Under the tip of a manipulator's forearm hangs the swivel that carries the roll. This piece is the neck between the two.

All sizes are about the swivel's upright axis.
- Above: a flat round pad, 120 mm across, with a 70 mm hole.
- Below: a round flange, 180 mm across, whose upper face lies 25.5 mm under the pad. Six M10 cap screws on its 160 mm circle are driven from above, past this piece.
- Inside: an air joint 56 mm across, and beside it a screw head that reaches 41 mm from the axis.
- Load: 3.2 kN down and 1 kN m of bending, from any side.
- Both joints are permanent. It is painted outside.
- Quantity: 40 a year.

The bending can come from any side, so a round tube is the natural section. The screw head needs more than 82 mm inside, and the 120 mm pad must leave a ledge for a fillet weld outside. Standard tube of 101.6 x 5 mm fits between: 91.6 mm inside, and 9 mm of ledge. The screw heads start 72 mm from the axis, 21 mm clear of it.

Its section modulus is about 34,900 mm3, so 1 kN m gives 29 MPa and the weight adds 2. The wall could be thinner for strength alone, but 5 mm is comfortable to weld to much thicker plates.

It is sawn to 25.5 mm from S355 tube and needs no other work. The flange below is faced after welding, which takes up any error of the saw.

The model, in CadQuery:

```python
"""Wrist tube."""

import cadquery as cq

T10 = 9.53
WRIST_D = 101.6
WRIST_WALL = 5
WRIST_H = 35

result = (
    cq.Workplane("XY")
    .circle(WRIST_D / 2)
    .circle(WRIST_D / 2 - WRIST_WALL)
    .extrude(WRIST_H - T10)
)
```
